- Job: one of two hangers that hold a magnetic tape reader under a small indoor cart, behind the cart's steel skirt.
- Skirt: 1.9 mm thick, with two 4.5 mm holes one above the other, 50 and 62 mm above the floor. Its screws go in from outside; no spanner reaches behind it.
- Reader: its flat top lies 38 mm above the floor. Its M4 thread, 9 mm deep and open upward, is 12 mm behind the skirt's inner face, in line with the skirt's holes. It is joined to its hangers on the bench.
- Load: half of a 70 g reader, plus knocks in handling.
- Room: a sensor's nut begins 76.5 mm above the floor.
- Surroundings: dry factory floor, dust.
- Needed: 1,600 a year.

The hanger joins an upright face to a level one, so it is an angle with a single bend. It is laser-cut from 1.9 mm galvanised sheet, far stronger than 35 g needs, and it takes no paint.

The upright leg is 31 mm long, from the reader's top at 38 mm to 69 mm above the floor. That leaves 7 mm over the upper screw's centre and 7.5 mm under the sensor's nut. Its two holes are 5.4 mm, for self-clinching M4 nuts, since nobody can hold a loose nut behind the skirt.

The level leg is 19 mm long and lies on the reader, with a plain 4.5 mm hole at 12 mm. An M4 x 8 screw through it still has about 6 mm in the reader's 9 mm thread. The part is 22 mm wide, and its free corners are rounded to 2 mm.

CAD program (build123d, mm):

```python
"""Guide hanger, drawn with its upright leg as the foot: z = 0 is the skirt's inner face, and y runs up from the reader's top, 38 mm above the floor."""

import math
from build123d import *

T_CHASSIS = 1.9
CLEAR = {3: 3.4, 4: 4.5, 5: 5.5, 6: 6.6, 10: 10.5}  # clearance holes, by screw size
CLINCH = {4: (5.4, 7.9, 2), 5: (6.4, 8.7, 2)}  # self-clinching nuts: hole, body, height
GUIDE_TOP = 38
GUIDE_SCREW_Z = (50, 62)
GUIDE_IN = 12  # the reader's thread behind the skirt's inner face
GUIDE_HANGER_W, GUIDE_HANGER_T = 22, T_CHASSIS
UP = (0, 0, 1)


def folded(points, t):
    """The section of a strip whose middle line turns square corners at these points."""
    line = [Vector(p) for p in points]
    sides = [Vector(UP).cross((b - a).normalized()) * (t / 2) for a, b in zip(line, line[1:])]
    shifts = [sides[0], *(a + b for a, b in zip(sides, sides[1:])), sides[-1]]
    with BuildSketch() as section:
        Polygon(*(p - s for p, s in zip(line, shifts)), *[p + s for p, s in zip(line, shifts)][::-1], align=None)
        for k in range(1, len(line) - 1):
            inside = shifts[k] * math.copysign(1, sides[k - 1].cross(sides[k]).Z)
            fillet(section.vertices().sort_by_distance(line[k] + inside)[0], t)
            fillet(section.vertices().sort_by_distance(line[k] - inside)[0], 2 * t)
    return section.sketch


def angle(width, foot, leg, t):
    """A bracket: its foot lies on z = 0 and runs along +y, its leg rises along +z."""
    with BuildPart() as bracket:
        extrude(Plane.YZ * folded([(foot, t / 2), (t / 2, t / 2), (t / 2, leg)], t), amount=width / 2, both=True)
        fillet(bracket.edges().filter_by(Axis.Z).group_by(Axis.Y)[-1] + bracket.edges().filter_by(Axis.Y).group_by(Axis.Z)[-1], 2)
    return bracket.part


with BuildPart() as hanger:
    add(angle(GUIDE_HANGER_W, GUIDE_SCREW_Z[1] - GUIDE_TOP + 7, GUIDE_IN + 7, GUIDE_HANGER_T))
    with Locations(*[(0, z - GUIDE_TOP, GUIDE_HANGER_T) for z in GUIDE_SCREW_Z]):
        Hole(CLINCH[4][0] / 2)
    with Locations(Plane.XZ), Locations((0, GUIDE_IN)):
        Hole(CLEAR[4] / 2)

result = hanger.part
```
